An upright spray boom is built from lengths of pipe joined by brass nozzle holders. One length, near the middle, is also where the liquid comes in. That one is yours.

The holders above and below have sockets of 22.1 mm bore, 10 deep, and their facing ends are 385 mm apart. Taking the pipe's lower end, at the bottom of its socket, as datum, the inlet is 93.5 up, at the back. A brass boss sits there, 20 across, with a spigot 10 in diameter and 3 long. Up to 10.8 litres a minute come in at 5 bar at most and leave both ways. The joints must stay tight for years with crop chemicals inside and outside, and the boom must stand straight. 120 a year.

The sockets call for 22 mm pipe, which leaves a brazing gap of 0.05 all round. With 10 mm in each socket the length is 385 + 20 = 405.

Pressure asks for very little: 5 bar in a 19 mm bore gives about 3 MPa in a 1.5 mm wall. The wall is there for stiffness, and so that the torch doesn't burn through. The bore is ample too; even if all 10.8 litres went one way they would move at 0.6 m/s.

Stainless 304 stands up to the chemicals and can be silver-brazed to brass. The filler must be a nickel-bearing silver alloy sold for stainless in wet service; under an ordinary one the liquid eats its way along the face of the steel, and the joint can leak within months. The pipe is sawn from stock tube and needs no threads.

For the inlet I drill one 10.1 mm hole through the rear wall only, 93.5 from the lower end. The boss's spigot locates in it and is brazed in the same way as the sockets. The opposite wall stays whole.

The model, in build123d:

```python
"""Feed pipe."""

from build123d import *

BOOM_D = 22
NOZZLE_PITCH = 465
NOZZLE_TOP = 2574
STAGGER = 45
LEVELS = 6
BOOM_WALL = 1.5
HOLDER_L = 80
HOLDER_SOCKET = 10
BRAZE_GAP = 0.1
PIPE_L = NOZZLE_PITCH - HOLDER_L + 2 * HOLDER_SOCKET
LEVEL_Z = [NOZZLE_TOP - STAGGER / 2 - k * NOZZLE_PITCH for k in range(LEVELS)]
FEED_Z = 1280
FEED_SPIGOT = (10, 3)
PIPE_Z = [z + HOLDER_L / 2 - HOLDER_SOCKET for z in LEVEL_Z[1:]]  # the pipes' lower ends
LOW, HIGH = (Align.CENTER, Align.CENTER, Align.MIN), (Align.CENTER, Align.CENTER, Align.MAX)
X, Y, Z = Vector(1, 0, 0), Vector(0, 1, 0), Vector(0, 0, 1)


def at(point, z_dir=Z, x_dir=None):
    """A place whose z axis points along z_dir."""
    return Location(Plane(origin=point, z_dir=z_dir, x_dir=x_dir or (Y if abs(Vector(z_dir).X) > 0.9 else X)))


def drill(d, depth, *places):
    """Holes in the part being built, each going down from its place."""
    with Locations(*places):
        Cylinder(d / 2, depth, align=HIGH, mode=Mode.SUBTRACT)


def ring(d, bore, length):
    with BuildPart() as part:
        Cylinder(d / 2, length, align=LOW)
        drill(bore, length, (0, 0, length))
    return part.part


def make_boom_pipe():
    return ring(BOOM_D, BOOM_D - 2 * BOOM_WALL, PIPE_L)


with BuildPart() as part:
    add(make_boom_pipe())
    drill(FEED_SPIGOT[0] + BRAZE_GAP, BOOM_D / 2, at((0, BOOM_D / 2, FEED_Z - PIPE_Z[2]), Y))

result = part.part
```
